- Cross member in the floor of a welded robot frame. The bending from the overhung wheels ends up here.
- Positions are from its middle.
- It fits between two side rails whose inner faces are 408 mm apart (centre lines 424). Each rail has a 3 mm vent facing this member's end.
- Two 16 mm square floor rails butt against one side at ±87 mm.
- Bearing pads are welded on top at ±87 mm. Their undersides must be level with the side rails' tops, 16 mm above the frame's underside.
- In a 4 g landing, each floor rail presses down with 398 N. With one wheel skidding, one position takes 555 N and the other 45 N.
- Stress must stay below half of yield.
- The complete frame must stay light. Two a year.

Start with the landing. Each 398 N acts 125 mm from a side rail's centre line, which gives 50 N m between the two floor rails. The skid case is slightly higher: 510 × 125 × 299 / 424 + 45 × 125 = 51 N m.

The pads limit the height to 16 mm, so the strength has to come from wall and grade. Square tube with a 1.5 mm wall has a section modulus of 362 mm³ and would reach 140 MPa, more than half of S235's yield. A 2 mm wall gives 442 mm³ and 115 MPa. In S355 that is under a third of yield, and it adds only about 80 g per tube.

I saw it square to 408 mm and drill nothing in it, because any hole would weaken the most heavily bent tube in the floor. Its open ends breathe through the vents in the side rails.

The model, in build123d:

```python
"""Bottom cross tube."""

import math
from build123d import *

WIDTH = 440
TUBE = 16
HEAVY_WALL = 2  # the two bottom cross tubes, which take the wheels' overhang
TUBE_CORNER = 2
VENT = 3  # the bore of the side rails' vents; this tube has none of its own
CROSS_LENGTH = WIDTH - 2 * TUBE
length = CROSS_LENGTH
mitres = (0, 0)
wall = HEAVY_WALL
side_vents = ()
top_vents = ()

with BuildPart() as tube:
    with BuildSketch(Plane.YZ):
        RectangleRounded(TUBE, TUBE, TUBE_CORNER)
        if wall < TUBE_CORNER:
            RectangleRounded(TUBE - 2 * wall, TUBE - 2 * wall, TUBE_CORNER - wall, mode=Mode.SUBTRACT)
        else:
            Rectangle(TUBE - 2 * wall, TUBE - 2 * wall, mode=Mode.SUBTRACT)
    extrude(amount=length / 2 + TUBE, both=True)
    for end, mitre in zip((-1, 1), map(math.radians, mitres)):
        cut = Plane((end * length / 2, 0, 0), z_dir=(end * math.cos(mitre), math.sin(mitre), 0))
        split(bisect_by=cut, keep=Keep.BOTTOM)
    for x in top_vents:
        with Locations(Plane((x, TUBE / 2, 0), z_dir=(0, 1, 0))):
            Hole(VENT / 2, depth=2 * wall)
    for x in side_vents:
        with Locations((x, 0, TUBE / 2)):
            Hole(VENT / 2, depth=2 * wall)

result = tube.part
```
